- Keeps a hanging loop of two sensor leads in its own plane while a pallet truck's fork frame rises 110 mm.
- Datum: distances ahead of a fixed duct wall; heights above ground.
- Duct wall: 2 mm steel, from 305 to 347 high, with Ø3.2 holes at 316 and 340.
- Leads: 3 thick. Their fixed legs hang 14 and 26 ahead, their moving legs 74 and 62, so the bends have radii of 30 and 18. The lowest point is 203 high.
- Fixed clamp: 22 × 10 × 5, one M4 × 12 screw with a nut 3.2 high, centred 20 ahead and 332 high. This part must hold it.
- Moving clamp: 57 to 79 ahead; it rises past this part.
- Sideways room: 21 between a rising steel cheek's fittings and a relay, with the loop's plane 7 from the relay. The relay's top is 303 high.
- Both sides of the truck use the same piece.
- 400 a year.

The loop needs a thin pocket with a curved floor, a clamp seat and screw bosses, all within 21 mm. Printed in PA12 it is one piece, with no mould to pay back.

The slot is 5 wide: the clamp fits it exactly, and the 3 mm leads cannot cross each other. With 2.5 walls the guide is 10 thick and stays 2 clear of the relay.

The pocket's rear corner has a 35 radius, concentric with the lowered loop. The outer lead reaches 31.5, so it has 3.5 of room and does not rub at rest. The front is open and ends 52 ahead, 5 short of the rising clamp.

Above 322 one wall is cut away. The clamp can then be laid against the other wall and screwed there from the open side, with the nut behind that wall. The screw's end stands out 4.5 there: on one side of the truck above the relay, on the other within the 9 that is left to the cheek's fittings.

A solid spine 9 deep lies against the duct wall. Two Ø2.3 pilot holes in it take thread-forming screws from behind.

CAD program (build123d, mm):

```python
"""Loop guide. The duct wall's front face is at x = -26, and ahead is -x; y is the height above ground; z runs across the truck, from the loop's plane."""

from build123d import *

DECK_Z = 243
DECK_T = 12
DECK_TOP = DECK_Z + DECK_T
CLAMP = (22, 10, 5)
HANG_AT = (-94, 247)
HANG_FIXED_AT = (-46, 332)
HANG_BEND_Z = 235
LOOP_GUIDE_WALL, LOOP_GUIDE_SPINE, LOOP_GUIDE_FRONT, LOOP_GUIDE_SCREW_Z = 2.5, 9, -78, (316, 340)
POST_L = 50
DUCT_X = (-26, 2)
DUCT_WALL = (132, 196, 42)
DUCT_Z = DECK_TOP + POST_L
SIDES = (-1, 1)
UP, DOWN = (Align.CENTER, Align.CENTER, Align.MIN), (Align.CENTER, Align.CENTER, Align.MAX)
CLEAR = {3: 3.4, 4: 4.5, 5: 5.5, 6: 6.6, 8: 9, 10: 11}


def corners(w, h, centre=(0, 0)):
    return [(centre[0] + u * w / 2, centre[1] + v * h / 2) for u in SIDES for v in SIDES]


def anticlockwise(points):
    turns = sum(a[0] * b[1] - a[1] * b[0] for a, b in zip(points, [*points[1:], points[0]]))
    return [p[:2] for p in (points if turns > 0 else points[::-1])]


def rounded(points, radius=0, plane=Plane.XY):
    """A polygon with round corners; a third number at a corner is its own radius."""
    with BuildSketch() as sketch:
        Polygon(*anticlockwise(points), align=None)
        for u, v, *own in points:
            if r := own[0] if own else radius:
                fillet(sketch.vertices().sort_by_distance((u, v, 0))[0], r)
    return plane * sketch.sketch


def disc(d, z0, z1, at=((0, 0),), mode=Mode.ADD):
    with Locations(*((x, y, min(z0, z1)) for x, y in at)):
        Cylinder(d / 2, abs(z1 - z0), align=UP, mode=mode)


def block(w, h, z0, z1, at=(0, 0), r=0, mode=Mode.ADD):
    a, b, c, d = corners(w, h, at)
    extrude(rounded([a, b, d, c], r, Plane.XY.offset(min(z0, z1))), abs(z1 - z0), mode=mode)


def holes(d, at, z0=-500, z1=500):
    disc(d, z0, z1, at, Mode.SUBTRACT)


# A flat pocket that hangs on the duct's wall. The loop of the forks' leads rolls in it, away from cheek and relay; its taller wall takes the clamp of their fixed ends.
slot, wall, front, back, top = CLAMP[2] / 2, LOOP_GUIDE_WALL, LOOP_GUIDE_FRONT, DUCT_X[0], DUCT_Z + DUCT_WALL[2]
spine, middle = back - LOOP_GUIDE_SPINE, (HANG_AT[0] + HANG_FIXED_AT[0]) / 2
r = spine - middle
with BuildPart() as guide:
    extrude(rounded([(front, HANG_BEND_Z - r - wall, 3), (back, HANG_BEND_Z - r - wall, r + 6), (back, top), (front, top, 10)]), slot + wall, both=True)
    extrude(rounded([(front - 1, HANG_BEND_Z - r), (spine, HANG_BEND_Z - r, r), (spine, top + 1), (front - 1, top + 1)]), slot, both=True, mode=Mode.SUBTRACT)
    block(spine - front, 2 * (top - HANG_FIXED_AT[1] + CLAMP[1]), -slot - wall, 0, ((spine + front) / 2, top), mode=Mode.SUBTRACT)
    holes(CLEAR[4], [HANG_FIXED_AT])
    with Locations(*(Location((back, z, 0), (0, 90, 0)) for z in LOOP_GUIDE_SCREW_Z)):
        Cylinder(2.3 / 2, LOOP_GUIDE_SPINE, align=DOWN, mode=Mode.SUBTRACT)

result = guide.part
```
